A vacuum pump's outlet tube stands over its rear caster. One part has to close the tube's lower end and hold the caster's stem. Heights are from that end.
- Tube: 130 mm outside, 3 mm wall, vacuum inside. Oil collecting in it must run out through a side port whose lower edge is at +20.5 mm.
- Stem: M30 x 1.5, on the tube's axis, its tip at -39 mm and its thread 41.5 mm long. For levelling it screws 9 mm up and 10 mm down from there, and at least 20 mm must stay engaged.
- A brass-tipped M6 x 25 set screw locks the stem from the side facing the pump's body, without sticking out.
- The caster pushes up with 700 N and, at a floor joint, sideways with 286 N at -234 mm.
- Needed: 200 a year.

Plug and socket are one S235 turning, so the only joint that has to hold vacuum is the weld to the tube.

The plug is 123.8 mm across and 20 thick. Its top lies 0.5 mm below the port's edge, so hardly any oil stays behind.

The boss reaches 70 mm down. That engages 31 mm of stem, and 21 mm at its lowest setting. At the highest, the end of the stem's thread is still 1.5 mm outside. The socket is threaded for 52 mm and stays blind, with 35.5 mm of solid steel between it and the vacuum.

The set screw gives the boss its 80 mm diameter: from its surface to the M30 thread is 40 - 15 = 25 mm, the screw's length. Its hole is 8 mm above the mouth, where there is always thread to press on. Strength would allow less, as 286 × 0.234 = 67 N·m gives only 1.3 MPa in the 80 mm section.

CAD program (OpenSCAD, mm):

```openscad
// Riser cup. Closes the outlet tube (the riser) just below its side port, so that oil runs out, and takes the rear caster's stem.

$fn = 180;

FIT_UP = 0.1;
FORE_WALL = 3;
RISER_R = 65;
CUP_D = 80;
CUP_H = 70;
CUP_PLUG = 20;
CUP_SOCKET = 52;
REAR_STEM = 30;
STEM_PITCH = 1.5;
LOCK_D = 6;
CUP_LOCK_Z = 8;
TAP_LEAD = 2.5;
eps = 0.1;

// A blind thread and the tap's lead beyond it, either side of z = 0.
module tapped(d, pitch, depth) {
    cylinder(d = d, h = 2 * depth, center = true);
    cylinder(d = d - pitch, h = 2 * (depth + TAP_LEAD), center = true);
}

difference() {
    union() {
        translate([0, 0, -CUP_H])
            cylinder(d = CUP_D, h = CUP_H);
        cylinder(r = RISER_R - FORE_WALL - FIT_UP, h = CUP_PLUG);
    }
    translate([0, 0, CUP_LOCK_Z - CUP_H])
        rotate([90, 0, 0])
            cylinder(d = LOCK_D, h = CUP_D / 2 + eps);
    translate([0, 0, -CUP_H])
        tapped(REAR_STEM, STEM_PITCH, CUP_SOCKET);
}
```
